An infrared beam crosses a gas chamber inside a light pipe. Please design the pipe's lower half; we build 30 a year.

Datum: middle of its underside, which lies on the chamber's flat floor, x along the beam. The beam's axis is at z = 7.5. Round windows, 10 mm across, face the pipe at x = ±42.5 and must be left just clear.

The upper half is a flat roof whose underside lies at z = 11.5. Its side skirts are 17.1 mm apart inside and hang down to z = 5.5. Four M2 screws at (±38.5, ±6.25) pass down through both halves into the floor.

Air must get into the pipe freely along its length, yet stray light must find no straight way in. The inside should lose as little infrared as possible, and keep doing so for years in damp air. There is no load beyond the screws.

Light wants a closed pipe and air wants an open one, so the walls stop short of the roof, behind its skirts. The channel is 8 mm wide, and its 3.5 mm floor puts the middle of the 8 mm height on the beam. At 84 mm long, the trough ends 0.5 mm from each window.

At each end a 7 mm block rises to z = 11.5. It carries the roof, takes the screws and, at 17 mm wide, locates the skirts. Between the blocks the walls are 2.5 mm thick and stop at z = 9.5. Air passes up a 2 mm gap beside them and in over their tops. The skirts overlap the walls by 4 mm, so there is no straight view in.

Brass mills cleanly and polishes well. Gold over nickel reflects infrared and doesn't tarnish.

The part in OpenSCAD (millimetres):

```openscad
// Cell trough. Lower half of the light pipe; air comes in through the gap under the roof's skirts.

$fn = 96;

CELL_LENGTH = 84;
CELL_BORE = 8;
CELL_FLOOR = 3.5;
CELL_WALL = 2.5;
CELL_GAP = 2;
CELL_OVERLAP = 4;
CELL_POST = 7;
CELL_HALF = CELL_BORE / 2 + CELL_WALL + CELL_GAP;
CELL_SCREWS = [for (x = [-38.5, 38.5], y = [-6.25, 6.25]) [x, y]];
CLEAR = 2.2;  // M2 clearance

TROUGH_HEIGHT = CELL_FLOOR + CELL_BORE;
TROUGH_RIM = CELL_FLOOR + (CELL_BORE + CELL_OVERLAP) / 2;
TROUGH_FILLET = 3.5;

eps = 0.01;

// Closes half an outline by its mirror image in y.
function both_sides(corners) = concat(
    corners,
    [for (i = [len(corners) - 1 : -1 : 0]) [corners[i][0], -corners[i][1]]]
);

module trough_outline() {
    // Rounds the inner corners, where the posts run into the walls.
    offset(r = -TROUGH_FILLET)
        offset(delta = TROUGH_FILLET)
            polygon(both_sides([
                [-CELL_LENGTH / 2, CELL_HALF],
                [CELL_POST - CELL_LENGTH / 2, CELL_HALF],
                [CELL_POST + CELL_GAP - CELL_LENGTH / 2, CELL_HALF - CELL_GAP],
                [CELL_LENGTH / 2 - CELL_POST - CELL_GAP, CELL_HALF - CELL_GAP],
                [CELL_LENGTH / 2 - CELL_POST, CELL_HALF],
                [CELL_LENGTH / 2, CELL_HALF]
            ]));
}

// A block centred on the z axis, from z0 to z1.
module centred(length, width, z0, z1) {
    translate([-length / 2, -width / 2, z0])
        cube([length, width, z1 - z0]);
}

module trough() {
    difference() {
        linear_extrude(height = TROUGH_HEIGHT)
            trough_outline();

        // Rim between the posts
        centred(CELL_LENGTH - 2 * CELL_POST, 2 * CELL_HALF + 2 * eps, TROUGH_RIM, TROUGH_HEIGHT + eps);

        // Bore, open at the top and at both ends
        centred(CELL_LENGTH + 2 * eps, CELL_BORE, CELL_FLOOR, TROUGH_HEIGHT + eps);

        // Screw holes through the posts
        for (p = CELL_SCREWS)
            translate([p[0], p[1], -eps])
                cylinder(d = CLEAR, h = TROUGH_HEIGHT + 2 * eps);
    }
}

trough();
```
